A testing machine's single column needs a core that joins its foot and head plates, 1,390 mm apart, and holds the crosshead's guides. Datum: ball screw axis and foot plate's top.

- Rated pull: 4.9 kN, on a line 150 mm in front of the screw. The controller corrects elastic flex.
- Room: 157 mm between side covers; from 39.5 mm in front of the screw to 67 mm behind it.
- Two rail pads, 25 x 1,130 mm, are welded in 55 mm behind the screw, centred 50 mm to each side, from height 50. They are milled from the front after welding. Rail screws: M4, 47 mm to each side, 19 to a rail, every 60 mm from height 75.
- The crosshead, 129 mm wide inside the column, enters from the front. Bellows 150 mm wide cover its way and must not fall in.
- A limit switch's bracket (two M5, 18 mm to each side at height 1,096) and lead clip (M4, 18 mm to the right at height 1,170) sit on the rear wall; the lead leaves to the right at height 1,212, 22 mm behind the screw.
- Mass: at most 25 kg.
- 200 a year.

An offset pull bends the column, so I start from a hollow section, 150 x 100 x 6 mm in S235. It is sawn to 1,390 mm and slotted in front.

The slot is 131 mm wide. The 129 mm crosshead passes through it, the cutter reaches both pads, and 9.5 mm of wall on each side still backs the bellows. It runs out at the bottom and ends at 1,210 mm, 30 mm above the pads. Above that the tube stays closed.

The slotted section alone has about 2,000 mm2 and 2.1 million mm4, its centroid 179 mm behind the load: 4,900/2,000 + 4,900 x 179 x 68/2,100,000 = 31 N/mm2. Strength is ample. A 12 mm wall would flex less but add about 20 kg.

Ten 14 mm holes behind each pad take plug welds, placed between the rail screws. The side walls' ends are bevelled 4.5 mm, because the covers, 3.5 mm away, leave no room for a fillet weld. A 20 mm hole lets the switch's lead out.

CAD program (FreeCAD, mm):

```python
"""Spine. The ball screw's axis stands at x = 0, y = 60, and the foot plate's top is z = 0. Constants such as WAY_Z count from the floor, 300 lower."""

import FreeCAD as App
import Part
from FreeCAD import Vector

LEFT = Vector(-1, 0, 0)
REAR = Vector(0, 1, 0)
SIDES = (-1, 1)
BASE_Z = 55
BASE_H = 210
DECK_T = 10
UNDER_DECK = BASE_Z + BASE_H
DECK_Z = UNDER_DECK + DECK_T
COLUMN_D = 130
COLUMN_H = 1435
TOP_Z = DECK_Z + COLUMN_H
COLUMN_FOOT_T = 25
HEAD_T = 20
SPINE_W, SPINE_D, SPINE_WALL, SPINE_R, SPINE_Y = 150, 100, 6, 9, 21
SPINE_Z, HEAD_Z = DECK_Z + COLUMN_FOOT_T, TOP_Z - HEAD_T
SPINE_L = HEAD_Z - SPINE_Z
WELD_BEVEL = 4.5  # the covers leave no land for a fillet: the side walls are bevelled at 45 degrees and welded in the groove, with a cap of 2 at most
SLOT_W, SLOT_L, SLOT_R = 131, 1210, 20  # its edges keep the bellows from falling in
WAY_X = 47
WAY_Z = 355
WAY_L = 1120
WAY_W = 15
WAY_PITCH = 60
PAD_W = 25
PAD_SHOULDER_W = 8
PAD_OFF = (WAY_W - PAD_W) / 2 + PAD_SHOULDER_W
PLUG_WELD_D, PLUG_WELDS = 14, [WAY_L / 2 + e * (2 * k + 0.5) * WAY_PITCH for e in SIDES for k in range(5)]  # through the rear wall, between the screws
SPINE_BACK = SPINE_Y + SPINE_D - SPINE_WALL
WAY_HOLES = [WAY_L / 2 + k * WAY_PITCH for k in range(-9, 10)]
WAY_SCREWS = [(s * WAY_X, WAY_Z + z) for s in SIDES for z in WAY_HOLES]
CROSS_Z = 1288
CROSS_T = 40
CROSS_TOP = CROSS_Z + CROSS_T
STROKE_UP = 10
FINAL_TRIP = 1
PLUNGER_OUT = 10
PLUNGER_OPENS = 2
FINAL_Z = CROSS_TOP + STROKE_UP + FINAL_TRIP - PLUNGER_OPENS + PLUNGER_OUT
SHELF_Z = FINAL_Z + 25
FINAL_SCREWS = [(s * 18, SHELF_Z + 24) for s in SIDES]
FINAL_CLIP = (18, 1470)
FINAL_EXIT_Z = 1512
FINAL_EXIT_D = 20
DUCT_Y = 82


def rounded_bar(w, d, radius):
    """A bar of the spine's length about the spine's axis, with its long edges rounded."""
    bar = Part.makeBox(w, d, SPINE_L, Vector(-w / 2, SPINE_Y + (SPINE_D - d) / 2, 0))
    return bar.makeFillet(radius, [e for e in bar.Edges if abs(e.CenterOfMass.z - SPINE_L / 2) < 0.01])


def both_sides(corners):
    """A half outline and its mirror image about x = 0."""
    return corners + [(-x, z) for x, z in reversed(corners)]


def holes(places, way, d, depth):
    return [Part.makeCylinder(d / 2, depth, Vector(*p), way) for p in places]


def spine_slot():
    """The slot in the spine's front, which runs out at its lower end."""
    slot = Part.makeBox(SLOT_W, SPINE_R, SLOT_L + SLOT_R, Vector(-SLOT_W / 2, SPINE_Y, -SLOT_R))
    corners = [e for e in slot.Edges
               if abs(e.CenterOfMass.z - SLOT_L) < 0.01 and abs(abs(e.CenterOfMass.x) - SLOT_W / 2) < 0.01]
    return slot.makeFillet(SLOT_R, corners)


def spine_face():
    """The corners (x, z) of the spine's right half as seen from the front, with the bevels for its welds."""
    x = SPINE_W / 2
    return [(x - WELD_BEVEL, 0), (x, WELD_BEVEL), (x, SPINE_L - WELD_BEVEL), (x - WELD_BEVEL, SPINE_L)]


def plug_welds():
    return [(s * (WAY_X + PAD_OFF), SPINE_BACK, WAY_Z + z - SPINE_Z) for s in SIDES for z in PLUG_WELDS]


def spine_threads():
    """The threads in the spine's rear wall, by size; those of the rails are tapped through pad and wall as one."""
    return {d: [(x, SPINE_BACK, z - SPINE_Z) for x, z in places] for d, places in ((4, [*WAY_SCREWS, FINAL_CLIP]), (5, FINAL_SCREWS))}


part = rounded_bar(SPINE_W, SPINE_D, SPINE_R)
part = part.cut(rounded_bar(SPINE_W - 2 * SPINE_WALL, SPINE_D - 2 * SPINE_WALL, SPINE_R - SPINE_WALL))

corners = [Vector(x, 0, z) for x, z in both_sides(spine_face())]
face = Part.Face(Part.makePolygon(corners + corners[:1]))
part = part.common(face.extrude(REAR * COLUMN_D))

part = part.cut(spine_slot())
cuts = holes(plug_welds(), REAR, PLUG_WELD_D, SPINE_WALL)
cuts += holes([(SPINE_W / 2, DUCT_Y, FINAL_EXIT_Z - SPINE_Z)], LEFT, FINAL_EXIT_D, SPINE_WALL)
for d, places in spine_threads().items():
    cuts += holes(places, REAR, d, SPINE_WALL)

result = part.cut(cuts).removeSplitter()
Part.show(result)
```
